- Job: the lower part of the handle of a window cleaning robot. It houses the top of the fan motor and lets the fan's exhaust out.
- Datum: the seat on the shell, with its centre on the motor's axis.
- Shell: an oval recess, 87.4 x 43.8 mm at its floor, with a motor opening of 47 x 37.6 mm. Four 3.3 mm holes at (±29, ±10.2) take 2.9 x 9.5 screws from below, through a floor of 2 mm.
- Motor: 36 mm across, reaching 34 mm above the seat. Damp exhaust rises beside it.
- Band above: its lower edge is an oval of 116 x 59.4 mm, bent to a radius of 420 mm, with its crest at 28.6 mm. Its ribs hang 0.8 mm lower, within 111.3 x 54.7 mm.
- Cap: two 5.9 mm bosses at (±34.5, 0), ending at 25 mm, take the same screws from below.
- Load: 100 N away from the glass, by fingers under one long edge.
- Rain must not run in. 50,000 a year.

Fingers need an edge to pull on, so the oval flares from about 87 mm at the seat to 116 mm at the rim. It is moulded in ABS with walls of about 2 mm.

The exhaust leaves through four slots under each end, where the flare overhangs. They open toward the glass, in the mould's own direction, without a slide.

The robot turns as it walks, and when one end points up, the sloping flare there faces up too: into bare slots, rain would fall straight through a gap about 4 mm high. So each group of slots has a lip round its outer end and both sides, 1.3 mm thick at the root and 1 mm at the edge. It hangs from the flare to 12 mm above the seat, which is lower than any corner of the slots. It needs no slide either, and leaves the exhaust its way out toward the glass.

Four bosses on the 2 mm floor take the shell's screws over 7.5 mm. Pulled at one edge, the neck pivots on its far edge, and the two near screws carry about 67 N each.

Two towers rise to the cap's bosses. Each has a well for a screwdriver, a 2 mm ledge for the screw head, and a shallow socket on top that centres the boss. The wells open at the seat, so the handle must be built before it goes on the shell, which then hides those screws.

CAD program (CadQuery, mm):

```python
"""Handle neck. Its seat on the shell is at z = 63, and z rises away from the glass."""

import math
import cadquery as cq

DRAFT = 1  # of bosses, towers, wells, slots and lips
FINE_DRAFT = 0.6  # of the screws' pilot holes
PILOT = 2.3
CLEAR = 3.3
BOSS = 6
WELL = 6.4
ARCH_R, OVAL_FULL = 420, 2.8
NECK_Z = 63
RIM_Z = 91.6
RIM = (58, 29.7)
NECK_OUT = [(43.2, 21.4, 60, 0), (43.6, 21.6, 67, 0), (45.2, 22.2, 74, 0.3), (48.6, 23.9, 81, 0.7), (55, 28, 87.5, 1), (63, 33, 93, 1), (72, 39, 97, 0)]
NECK_IN = [(41.3, 19.6, 60, 0), (41.7, 19.8, 67, 0), (43.3, 20.4, 74.5, 0.3), (46.8, 22.2, 82, 0.7), (53.5, 26.5, 89, 1), (61.5, 31.5, 94.7, 1), (70.5, 37.5, 99, 0)]
THROAT = (47, 37.6)  # opening for the fan motor
NECK_SCREWS = [(x, y) for x in (-29, 29) for y in (-10.2, 10.2)]
CAP_SCREWS, CAP_BOSS_Z = [(-34.5, 0), (34.5, 0)], 88
VENT_X, VENT_L, VENT_W, VENT_PITCH, VENTS = 50.8, 8.5, 2.8, 4.3, 4  # under each end
LIP_T, LIP_Z = 1.4, 75  # round each group of vents, against rain


def level(z):
    return cq.Workplane("XY", origin=(0, 0, z))


def taper(height, draft=DRAFT):
    return abs(height) * math.tan(math.radians(draft))


def studs(places, d, z0, z1, draft=DRAFT):
    """Round bosses, or the pins of holes: d across at z0, narrowing toward z1."""
    height = abs(z1 - z0)
    stud = cq.Solid.makeCone(d / 2, d / 2 - taper(height, draft), height, cq.Vector(0, 0, 0), cq.Vector(0, 0, z1 - z0))
    return level(z0).pushPoints(places).eachpoint(lambda place: stud.moved(place), True)


def block(length, width, z0, z1, draft=DRAFT):
    """A rib or pad that narrows from z0 toward z1."""
    t = taper(z1 - z0, draft)
    return level(z0).rect(length, width).workplane(offset=z1 - z0).rect(length - 2 * t, width - 2 * t).loft(ruled=True)


def lug(between, d, height, draft=DRAFT):
    """A boss with round ends, their centres set apart by between, that narrows toward its top."""
    top = d - 2 * taper(height, draft)
    return cq.Workplane("XY").slot2D(between + d, d).workplane(offset=height).slot2D(between + top, top).loft(ruled=True)


def oval(half_length, half_width, z, arch=0.0):
    """The handle's outline, bent down toward its ends by a share of the arch."""
    points = []
    for k in range(32):
        angle = math.radians(k * 360 / 32)
        way_x, way_y = math.cos(angle), math.sin(angle)
        reach = (abs(way_x) ** OVAL_FULL + abs(way_y) ** OVAL_FULL) ** (-1 / OVAL_FULL)
        x, y = half_length * reach * way_x, half_width * reach * way_y
        points.append(cq.Vector(x, y, z - arch * x * x / (2 * ARCH_R)))
    return cq.Wire.assembleEdges([cq.Edge.makeSpline(points, periodic=True, parameters=list(range(33)))])


def oval_plug(size, z0, z1, draft=DRAFT, gap=0.0):
    t = taper(z1 - z0, draft)
    ends = [oval(size[0] + gap, size[1] + gap, z0), oval(size[0] + gap - t, size[1] + gap - t, z1)]
    return cq.Workplane(obj=cq.Solid.makeLoft(ends, True))


def under_arch(z, half=100):
    """All that lies under the handle's arch, whose top is at z."""
    edge = z - ARCH_R + math.sqrt(ARCH_R**2 - half**2)
    return (
        cq.Workplane("XZ")
        .moveTo(-half, edge)
        .threePointArc((0, z), (half, edge))
        .lineTo(half, 0)
        .lineTo(-half, 0)
        .close()
        .extrude(half, both=True)
    )


def neck_body(rows, wall):
    body = cq.Workplane(obj=cq.Solid.makeLoft([oval(*row) for row in rows]))
    return body.intersect(oval_plug(RIM, 96, NECK_Z + wall, 1.5, gap=0.1 - wall))


lip_x, lip_y, lip_root = VENT_X + VENT_L / 2 + 0.2, ((VENTS - 1) * VENT_PITCH + VENT_W) / 2 + 0.2, RIM_Z - 5
# one frame from end to end; the neck's room leaves only its ends, under the flare
lips = block(2 * (lip_x + LIP_T), 2 * (lip_y + LIP_T), lip_root, LIP_Z).cut(
    block(2 * lip_x, 2 * lip_y, lip_root + 1, LIP_Z - 1, -DRAFT)
)

vent = lug(VENT_L - VENT_W, VENT_W + 0.3, RIM_Z - 74).val()
vents = level(74).rarray(2 * VENT_X, VENT_PITCH, 2, VENTS).eachpoint(lambda place: vent.moved(place), True)

floor = NECK_Z + 2
neck = (
    neck_body(NECK_OUT, 0)
    .intersect(under_arch(RIM_Z))
    .union(lips)
    .cut(neck_body(NECK_IN, 2))
    .union(studs(NECK_SCREWS, BOSS, floor - 1, floor + 7))
    .union(studs(CAP_SCREWS, WELL + 3.4, floor - 1, CAP_BOSS_Z + 1))
    .cut(studs(CAP_SCREWS, WELL + 0.4, NECK_Z - 1, CAP_BOSS_Z - 2))
    .cut(studs(CAP_SCREWS, BOSS + 0.4, CAP_BOSS_Z + 2, CAP_BOSS_Z))
    .cut(level(CAP_BOSS_Z - 3).pushPoints(CAP_SCREWS).circle(CLEAR / 2).extrude(4))
    .cut(studs(NECK_SCREWS, PILOT, NECK_Z - 0.1, floor + 6.1, FINE_DRAFT))
    .cut(level(NECK_Z - 1).slot2D(*THROAT).extrude(3.5))
    .cut(vents)  # exhaust
)

result = neck
```
